This beam is the left side of a walking rig's pelvis. It joins the hip bearing's plate to the plate that hangs the crank.

Datum: hip axis (x to the rear, z up) and the beam's inner face.
- It rests on a wooden packing, 48 mm wide at x = 74, z = 46. A 6 mm countersunk wood screw from above goes in 11 mm outward.
- Motor deck on top at z = 81; M5 at x = 180 and 246, 22 mm outward.
- Hip plate on the inner face: M5 screws pass right through at (−4, 70), (17, 56) and (−5, 54); 3 mm dowels at (−13, 62) and (35, 75).
- Crank plate, from x = 157 to the rear: its outer face must lie 17 mm outward; M5 at x = 170 and 211, z = 55 and 72.
- Chain tensioner on the outer face, 35 mm outward: M5 at x = 141, z = 51.5 and 70.5.
- Bending where the crank plate begins: up to 150 N m.
- 10 a year.

Packing and deck fix the height at 35 mm, and the tensioner's face fixes the width at 35 mm. So the stock is 35 mm square 6061 bar, 280 mm long, from x = −19 to 261.

The crank plate must sit 17 mm deep, so a recess of that depth is milled from x = 156 to the rear end, 1 mm clear of the plate. It leaves 18 mm: 18 × 35² / 6 = 3675 mm³, and 150 N m gives 41 MPa, well within 6061-T6.

The 18 mm also has to hold the crank plate's threads. They are M5, 12 mm deep, and the tap drill still stops short of the outer face. Deck and tensioner threads are 10 mm deep.

The hip plate's screws get 5.5 mm clearance holes, so they cannot locate it. Two reamed blind dowel holes do that and take the linkage's thrust. The recess, its threads and the dowel holes are milled; the other holes are made in a jig.

The part in build123d (millimetres):

```python
"""Left side beam.

x runs to the rear and y up from the hip axis (y is the z of the text above); z runs outward from the beam's inner face.
Sizes named Y_, and the second figures in DECK_SCREWS, run outward from the rig's middle.
"""

from build123d import *

PRESS = 0.02  # interference of a pressed pin
PIN_D, PIN_L = 3, 12  # the dowels that locate the hip plate
LEAD_IN = 0.4
PITCH = {3: 0.5, 4: 0.7, 5: 0.8, 6: 1, 8: 1.25}
CORE = {3: 2.5, 4: 3.3, 5: 4.2, 6: 5, 8: 6.8}
CLEAR = {3: 3.2, 4: 4.3, 5: 5.5, 6: 6.6, 8: 9}
DRIVE_X = 211
BEAM, BEAM_FRONT, BEAM_L, BEAM_UP = 35, -19, 280, 46
BEAM_TOP, BEAM_REAR = BEAM_UP + BEAM, BEAM_FRONT + BEAM_L
Y_BEAM = 308
RECESS_FRONT = 156
RECESS_DEPTH = 17
HANGER_TAP = 12
PACKING_X = 74
Y_BEAM_SCREW = 319
BEAM_SCREW_D = 6
BEAM_SCREW_HEAD_D = 12
TAP_DEPTH = 10
DECK_SCREWS = [(180, 330), (246, 330)]  # into each side beam
HIP_BRACKET_SCREWS = [(-4, 70), (17, 56)]
CHEEK_SCREW = (-5, 54)
HIP_PLATE_DOWELS = [(-13, 62), (35, 75)]  # they take the coupler's thrust into the beam
SCREW_ROWS = (55, 72)  # heights of the hanger's screws
HANGER_SCREWS = [(x, up) for x in (-41, 0) for up in SCREW_ROWS]
CRANK_TENSIONER = (155, 61, 0)
CRANK_BRACKET_SCREWS = [(-14, -9.5), (-14, 9.5)]


def facing(origin, normal):
    """A place on a face, for a hole that goes in against the normal."""
    return Plane(origin, z_dir=normal).location


class Turned(BasePartObject):
    """A half section (radius, z) revolved about z."""

    def __init__(self, section, mode=Mode.ADD):
        face = Face(Wire.make_polygon([(r, 0, z) for r, z in section]))
        super().__init__(Solid.revolve(face, 360, Axis.Z), mode=mode)


class TappedHole(Turned):
    """A blind thread, with the tap drill three pitches deeper."""

    def __init__(self, size, depth):
        core, floor = CORE[size] / 2, depth + 3 * PITCH[size]
        super().__init__([(0, 0), (size / 2, 0), (size / 2, -depth), (core, -depth), (core, -floor), (0, -floor - 0.6 * core)], Mode.SUBTRACT)


class DowelHole(Turned):
    """Blind and reamed; a dowel is pressed into it by half its length."""

    def __init__(self):
        radius, floor = (PIN_D - PRESS) / 2, PIN_L / 2 + 1
        super().__init__([(0, 0), (radius, 0), (radius, -floor), (0, -floor - 0.36 * radius)], Mode.SUBTRACT)


def contour(steps, edge=LEAD_IN):
    """The outside of a turned piece from its steps (diameter, length), with the ends and larger shoulders chamfered."""
    points, z = [], 0
    for k, (d, length) in enumerate(steps):
        before, after = steps[k - 1][0] if k else 0, steps[k + 1][0] if k + 1 < len(steps) else 0
        r = d / 2
        points += [(r - edge, z), (r, z + edge)] if d - before > 3 * edge > 0 else [(r, z)]
        z += length
        points += [(r, z - edge), (r - edge, z)] if d - after > 3 * edge > 0 else [(r, z)]
    return points


def section(steps, bore=0, edge=LEAD_IN):
    points = contour(steps, edge)
    return [(bore / 2, 0), *points, (bore / 2, points[-1][1])]


with BuildPart() as part:
    with Locations((BEAM_FRONT, BEAM_UP)):
        Box(BEAM_L, BEAM, BEAM, align=Align.MIN)
    with Locations((RECESS_FRONT, BEAM_UP)):
        Box(BEAM_REAR - RECESS_FRONT, BEAM, RECESS_DEPTH, align=Align.MIN, mode=Mode.SUBTRACT)
    with Locations(*HIP_BRACKET_SCREWS, CHEEK_SCREW):
        Hole(CLEAR[5] / 2)
    with Locations(*[facing((*at, 0), (0, 0, -1)) for at in HIP_PLATE_DOWELS]):
        DowelHole()
    with Locations(facing((PACKING_X, BEAM_TOP, Y_BEAM_SCREW - Y_BEAM), (0, 1, 0))):
        CounterSinkHole(CLEAR[BEAM_SCREW_D] / 2, BEAM_SCREW_HEAD_D / 2, counter_sink_angle=90)
    with Locations(*[(CRANK_TENSIONER[0] + x, CRANK_TENSIONER[1] + y, BEAM) for x, y in CRANK_BRACKET_SCREWS]):
        TappedHole(5, TAP_DEPTH)
    with Locations(*[facing((DRIVE_X + x, up, RECESS_DEPTH), (0, 0, -1)) for x, up in HANGER_SCREWS]):
        TappedHole(5, HANGER_TAP)
    with Locations(*[facing((x, BEAM_TOP, y - Y_BEAM), (0, 1, 0)) for x, y in DECK_SCREWS]):
        TappedHole(5, TAP_DEPTH)

result = part.part
```
